Four splayed legs of a garden grill need tying together low down, and the cook needs a place there for plates and bottles.
- Datum: centre of the grill, 121 mm above the floor. Each leg carries a collar, 35 mm across at its lower end, 30 mm long and tapering 0.6 degrees upward. The collars' lower ends are centred at (±211, ±259) mm, 3 mm above the datum.
- The legs lean 15 degrees, outward going down, along 45 degree lines in plan.
- Each leg has an M5 thread 9.5 mm above the collar's lower end, square to the leg and facing the middle. M5 x 20 screws with 15 mm washers are used.
- Load 50 N, lasting; each leg pulls outward with up to 37 N.
- Stay inside the feet's outline, 494 x 590 mm.
- Sun, rain, spilled drinks; no heat.
- 30,000 a year.

With no heat to bear, this can be injection-moulded polypropylene, which shrugs off rain and spills. Sun makes plain polypropylene brittle, so the grade must be UV-stabilised. One moulding serves as tray and tie.

It measures 488 x 542 mm and 31 mm high. The floor lies 21 mm below the rim, so bottles don't slide off, and shallow treads cover part of it. Without a drain the tray would fill with over 4 litres of rain, some 43 N on top of the 50 N load, so four 8 mm holes go through the floor at (±32, ±32) mm, midway between the ribs. Floor and outer walls are 3 mm. Under the floor, five ribs each way, 1.6 mm thick at the floor, 1.5 mm at their lower edge and 64 mm apart, stiffen it without sink marks.

Each corner has a hollow seat cut to the collar's taper and lean, so the collar nests in it; the screw keeps the leg from turning. Behind the seat is a solid wall with a flat land 21 mm from the leg's axis for the washer. The screw slopes 15 degrees and is driven from below, through a notch open at the bottom that the mould can form without a slide.

CAD program (FreeCAD, mm):

```python
"""Shelf."""

from math import atan, cos, degrees, radians, sin, tan

import FreeCAD as App
import Part
from FreeCAD import Vector

LEG_AT = (134, 182)
LEG_D = 28
LEG_SPLAY = 15
KNEE_Z = 530
SHIN = 420
NUT_Z = 9.5
COLLAR_H, COLLAR_D = 30, 35
SHELF_PLAN, WELL_PLAN = (244, 271, 178, 226, 32), (232, 259, 160, 205, 40)
SHELF_Z, SHELF_H, SHELF_FLOOR, SHELF_WALL = 121, 31, 10, 3
TREAD_X, TREAD_PITCH = -50, 7
SHELF_RIB_PITCH, SHELF_LAND = 64, 21  # the corner screws' lands, from the leg's axis
DRAIN_D = 8

Z_AXIS = Vector(0, 0, 1)


def slope(angle):
    return tan(radians(angle))


def side_arcs(plan):
    """Half angle of the front arc and of the side arc of a plan."""
    a, b, cx, cy, r = plan
    return degrees(2 * atan((a - r - cx) / cy)), degrees(2 * atan((b - r - cy) / cx))


def cushion(plan, out=0, z=0):
    """Four shallow arcs and four round corners, so far outside the plan."""
    a, b, cx, cy, r = plan
    front, side = side_arcs(plan)
    (px, py), (mx, my), (qx, qy) = (
        (cx + (r + out) * cos(radians(t)), cy + (r + out) * sin(radians(t)))
        for t in (front, 45, 90 - side)
    )
    # ends and middles of the arcs in turn
    points = [
        Vector(x, y, z)
        for x, y in (
            (px, -py), (a + out, 0),
            (px, py), (mx, my),
            (qx, qy), (0, b + out),
            (-qx, qy), (-mx, my),
            (-px, py), (-a - out, 0),
            (-px, -py), (-mx, -my),
            (-qx, -qy), (0, -b - out),
            (qx, -qy), (mx, -my),
            (px, -py),
        )
    ]
    return Part.Wire([Part.Arc(*points[i:i + 3]).toShape() for i in range(0, 16, 2)])


def drafted(plan, out, start, end, draft):
    """A cushion from start to end, which narrows on its way."""
    tip = out - abs(end - start) * slope(draft)
    return Part.makeLoft([cushion(plan, out, start), cushion(plan, tip, end)], True, True)


def prism(points, direction):
    """A closed polygon, extruded."""
    return Part.Face(Part.makePolygon(points + points[:1])).extrude(direction)


def slot(length, width, z):
    """A slot along x, with the length between the centers of its ends."""
    h, r = length / 2, width / 2
    a, b, c, d = Vector(-h, -r, z), Vector(h, -r, z), Vector(h, r, z), Vector(-h, r, z)
    return Part.Wire([
        Part.makeLine(a, b),
        Part.Arc(b, Vector(h + r, 0, z), c).toShape(),
        Part.makeLine(c, d),
        Part.Arc(d, Vector(-h - r, 0, z), a).toShape(),
    ])


def hatch(zone, angle, rows, pitch, width):
    """Center and length of the runs along parallel lines, as far as these lie in the zone."""
    c, s = cos(radians(angle)), sin(radians(angle))
    along, across = Vector(600 * c, 600 * s, 0), Vector(-pitch * s, pitch * c, 0)
    lines = [Part.makeLine(across * k - along, across * k + along) for k in rows]
    runs = [e for line in lines for e in line.common(zone).Edges if e.Length > 2 * width]
    return [(run.CenterOfMass, run.Length) for run in runs]


LEGS = [
    App.Placement(Vector(sx * LEG_AT[0], sy * LEG_AT[1], 0), App.Rotation(Z_AXIS, turn))
    for sx, sy, turn in ((1, 1, 45), (-1, 1, 135), (-1, -1, 225), (1, -1, 315))
]
# the collar's lower end, z up the leg
ANKLE = App.Placement(
    Vector(0, 0, KNEE_Z), App.Rotation(Vector(0, 1, 0), -LEG_SPLAY)
) * App.Placement(Vector(0, 0, -SHIN), App.Rotation())


def shelf_corners():
    """Matrices that take a part from the collar's frame to each corner."""
    drop = App.Placement(Vector(0, 0, -SHELF_Z), App.Rotation())
    return [(drop * leg * ANKLE).toMatrix() for leg in LEGS]


def collar_seat():
    start, end = -10, 2 * COLLAR_H
    r = COLLAR_D / 2 + 10 * slope(0.6)
    return Part.makeCone(
        r, r - (end - start) * slope(0.6), end - start, Vector(0, 0, start), Z_AXIS
    )


def shelf_notch():
    """For a corner's screw."""
    x = -LEG_D / 2 - 10
    notch = prism(
        [
            Vector(x, y, z)
            for y, z in ((-3.4, -10), (3.4, -10), (2.7, NUT_Z + 2.5), (-2.7, NUT_Z + 2.5))
        ],
        Vector(10, 0, 0),
    )
    top = [e for e in notch.Edges if e.BoundBox.XLength > 9 and e.CenterOfMass.z > NUT_Z]
    return notch.makeFillet(2.5, top)


def shelf_well(grow):
    """The tray's hollow, or the outside of its wall."""
    well = drafted(WELL_PLAN, grow / cos(radians(25)), SHELF_H, SHELF_FLOOR - grow, 25)
    bottom = min(well.Faces, key=lambda f: f.CenterOfMass.z)
    return well.makeFillet(4 + grow, bottom.Edges)


def shelf_drain():
    """A hole through the floor, which narrows downward."""
    start, end = SHELF_FLOOR - SHELF_WALL - 1, SHELF_FLOOR + 1
    r = DRAIN_D / 2 + slope(1)
    return Part.makeCone(
        r - (end - start) * slope(1), r, end - start, Vector(0, 0, start), Z_AXIS
    )


def make_shelf():
    # under the rim, and between the ribs under the floor
    hollow = drafted(SHELF_PLAN, -SHELF_WALL, 0, SHELF_H - SHELF_WALL, 2).cut(shelf_well(SHELF_WALL))
    foot = 1 - SHELF_H * slope(0.5)
    for k in range(-2, 3):
        x = k * SHELF_RIB_PITCH
        rib = prism(
            [
                Vector(x - foot, -300, 0),
                Vector(x + foot, -300, 0),
                Vector(x + 1, -300, SHELF_H),
                Vector(x - 1, -300, SHELF_H),
            ],
            Vector(0, 600, 0),
        )
        hollow = hollow.cut(rib).cut(rib.rotated(Vector(0, 0, 0), Z_AXIS, 90))

    # a wall behind each collar, with a flat land for the washer
    land = prism(
        [
            Vector(x, y, -15)
            for x, y in (
                (-SHELF_LAND, -8), (-SHELF_LAND, 8), (-11, 19), (0, 19), (0, -19), (-11, -19)
            )
        ],
        Vector(0, 0, 60),
    )
    for corner in shelf_corners():
        hollow = hollow.cut(land.transformed(corner))

    shelf = drafted(SHELF_PLAN, 0, 0, SHELF_H, 2).cut(shelf_well(0))
    rim = max(shelf.Faces, key=lambda f: f.CenterOfMass.z)
    shelf = shelf.makeFillet(2.5, rim.Edges).cut(hollow)

    seat, notch = collar_seat(), shelf_notch()
    for corner in shelf_corners():
        shelf = shelf.cut(seat.transformed(corner)).cut(notch.transformed(corner))

    # rain runs out midway between the ribs
    mid = SHELF_RIB_PITCH / 2
    for x, y in ((-mid, -mid), (-mid, mid), (mid, -mid), (mid, mid)):
        shelf = shelf.cut(shelf_drain().translated(Vector(x, y, 0)))

    tread = (
        Part.Face(cushion(WELL_PLAN, -24, -1))
        .extrude(Vector(0, 0, 2))
        .common(Part.makeBox(300, 600, 4, Vector(TREAD_X - 300, -300, -2)))
    )
    strips = []
    for center, length in hatch(tread, 45, range(-22, 42), TREAD_PITCH, 3.5):
        strip = Part.makeLoft(
            [slot(length, 3.5, SHELF_FLOOR), slot(length, 1.5, SHELF_FLOOR + 1)], True, True
        )
        strip.Placement = App.Placement(Vector(center.x, center.y, 0), App.Rotation(Z_AXIS, 45))
        strips.append(strip)
    return shelf.fuse(strips)


result = make_shelf()
Part.show(result)
```
